A white stem carries the dish antenna of an exhibit model and hides the lead to its tilt motor. Take its lower end as datum.

From below, a steel shaft of 7.98 mm enters 25 mm; it has a flat at 12.5 mm up. The lowest 2.5 mm turns inside a fixed rim of 16.4 mm bore, without touching. The antenna's plastic head sits at 62.5 mm, with a socket above that of 10.4 mm bore, 18.5 deep. Above the shaft the stem must hold a plug joint of 5.2 × 3.6 × 9 mm and some coiled lead, and both must draw out downward.

A visitor may push the dish with 20 N, up to 270 mm up. The drive's torque is only 0.04 N m. Five a year.

A tube suits this part, since the lead runs up its middle. The outside is 15 mm bright 6061 bar, which leaves 0.7 mm all round inside the fixed rim. The plug joint measures 6.3 mm across its corners, so the bore above the shaft is 6.8 mm. The lower end is reamed to 8 mm for the 25 mm that the shaft enters.

An M3 set screw in the 3.5 mm wall bears on the shaft's flat, ample for 0.04 N m. At the top a 10 mm spigot, 18 long, is bonded into the head, with room for glue. It is the weakest section: the push acts up to 208 mm above its shoulder and makes 4,160 / 77 mm³ = 54 MPa, little for this alloy. The stem is turned, drilled from both ends and painted white.

The part in OpenSCAD (millimetres):

```openscad
// Stem.

$fn = 96;

STEM_D = 15;
STEM_Z = 161.5;
HEAD_Z = 224;
STEM_SET_Z = 174;
// Outside and bore, each a list of [diameter, end]
STEM = [
    [[STEM_D, HEAD_Z - STEM_Z], [10, 80.5]],
    [[8, 25], [7.8, 26], [6.8, 80.5]]
];
EDGE = 0.3;
eps = 0.01;

// A place on a round face, its z pointing outward.
module radial(angle, radius, z) {
    rotate([0, 0, angle]) translate([radius, 0, z]) rotate([0, 90, 0]) children();
}

// Points [radius, z] of a stepped outside or bore, with a lead-in on every edge that stands out.
function stepped(steps, bore = false) =
    let (way = bore ? -1 : 1, last = len(steps) - 1)
    [for (k = [0 : last])
        let (
            d = steps[k][0],
            start = k > 0 ? steps[k - 1][1] : 0,
            end = steps[k][1],
            before = k > 0 ? way * (d - steps[k - 1][0]) / 2 : 1,
            after = k < last ? way * (d - steps[k + 1][0]) / 2 : 1
        )
        each concat(
            before > 2 * EDGE ? [[d / 2 - way * EDGE, start], [d / 2, start + EDGE]] : [[d / 2, start]],
            after > 2 * EDGE ? [[d / 2, end - EDGE], [d / 2 - way * EDGE, end]] : [[d / 2, end]]
        )
    ];

function reversed(points) = [for (i = [len(points) - 1 : -1 : 0]) points[i]];

module half_section(piece) {
    polygon(concat(stepped(piece[0]), reversed(stepped(piece[1], bore = true))));
}

// A hole down from the current location.
module drill(d, depth) {
    translate([0, 0, -depth]) cylinder(d = d, h = depth + eps);
}

difference() {
    rotate_extrude() half_section(STEM);
    radial(90, STEM_D / 2, STEM_SET_Z - STEM_Z) drill(3, STEM_D / 2);
}
```
